- Closes the rear of a switch unit and forms the far side of a slot in which switch holders are clamped at any angle.
- Datum: end face of the fixed cover's barrel, 29 mm outside and 25.4 mm inside. Distances rearward from it.
- The slot must be 3.3 mm wide and open all round.
- Two posts, 8 mm apart about the axis, end at 4.7 mm. They are 4.5 mm across there and take 2.2 × 6.5 tapping screws with heads 4.2 across and 1.8 high.
- Clamp blocks inside the barrel come as near as 8.3 mm to the axis and reach to 5.65 mm. They pull outward on this part's inner rim.
- Holders lie on the 29 mm diameter as far as 5.7 mm, then clear a 30.8 mm diameter.
- Screw heads must not stand out.
- Indoors; 3,000 a year.

Sockets, wells and a thin rim in one piece call for a moulding. Glass-filled PBT is stiff enough for the rim that the clamp blocks pull on.

A skirt continues the barrel, 29 mm outside and 25.4 inside. It starts 3.3 mm from the barrel, which makes the slot, and is 2.7 mm deep, so the blocks fit under it. The end plate is 2.3 mm thick and 30.2 mm across.

An inner boss has a socket 0.8 mm deep for each post. The sockets centre the cover, and their floors set the slot's width. The boss ends 7.7 mm from the axis, so a block at 8.3 passes it at any angle. Wells sink the 1.8 mm screw heads 0.1 mm below the plate, with 1.7 mm of plastic under them.

The rim of the end face carries 72 small teeth, one every 5°. The mould parts where skirt and plate meet.

The part in build123d (millimetres):

```python
"""End cover. Z points rearward from the edge of the skirt, which lies 3.3 mm behind the end face of the fixed cover's barrel."""

from math import cos, radians, sin
from build123d import *

EDGE = 0.3
DRAFT = 1
MOULDED_PLAY = 0.1  # on the radius
COVER_WALL = 1.8
BARREL_R = 14.5
BARREL_INNER_R = BARREL_R - COVER_WALL
SKIRT = 2.7
POST_PITCH = 8
POST_R = 2.3
POST_SOCKET = 0.8
POST_PILOT_D = 1.75
END_PLATE = 2.3
END_PLATE_R = 15.1
END_WELL_R = 2.4
END_BOSS_R = 3.7
END_SCREW_SEAT = 3.1
POST_SEAT = 1.4
SERRATIONS = 72
SERRATION_R = 15
SERRATION_FLANK = 50
SERRATION_HEIGHT = 0.5
SERRATION_WIDTH = 1.1
SERRATION_LENGTH = 1.5


def polar(radius, angle):
    return radius * cos(radians(angle)), radius * sin(radians(angle))


def flank(angle, distance, z=0):
    """A plane that looks away from the axis at that angle; its y runs along the axis."""
    return Plane((*polar(distance, angle), z), x_dir=(*polar(1, angle + 90), 0), z_dir=(*polar(1, angle), 0))


UP = (Align.CENTER, Align.CENTER, Align.MIN)
DOWN = (Align.CENTER, Align.CENTER, Align.MAX)

with BuildPart() as tooth:
    with BuildSketch(flank(0, SERRATION_R, SKIRT + END_PLATE)):
        Trapezoid(SERRATION_WIDTH, SERRATION_HEIGHT, SERRATION_FLANK, align=(Align.CENTER, Align.MIN))
    extrude(amount=-SERRATION_LENGTH)
with BuildPart() as cover:
    with BuildSketch():
        Circle(BARREL_R)
        Circle(BARREL_INNER_R, mode=Mode.SUBTRACT)
    extrude(amount=SKIRT)
    with BuildSketch(Plane.XY.offset(SKIRT)):
        Circle(END_PLATE_R)
    extrude(amount=END_PLATE)
    with PolarLocations(0, SERRATIONS):
        add(tooth.part)
    # A boss with sockets for the fixed cover's posts, and wells that sink the screw heads
    with BuildSketch(Plane.XY.offset(SKIRT)):
        SlotCenterToCenter(POST_PITCH, 2 * END_BOSS_R, rotation=90)
    extrude(amount=POST_SEAT - POST_SOCKET - SKIRT, taper=DRAFT)
    with GridLocations(0, POST_PITCH, 1, 2):
        with Locations((0, 0, POST_SEAT)):
            Cylinder(POST_R + MOULDED_PLAY, POST_SOCKET, align=DOWN, mode=Mode.SUBTRACT)
        with Locations((0, 0, END_SCREW_SEAT)):
            Cylinder(END_WELL_R, END_PLATE, align=UP, mode=Mode.SUBTRACT)
        Hole(POST_PILOT_D / 2 + EDGE)

result = cover.part
```
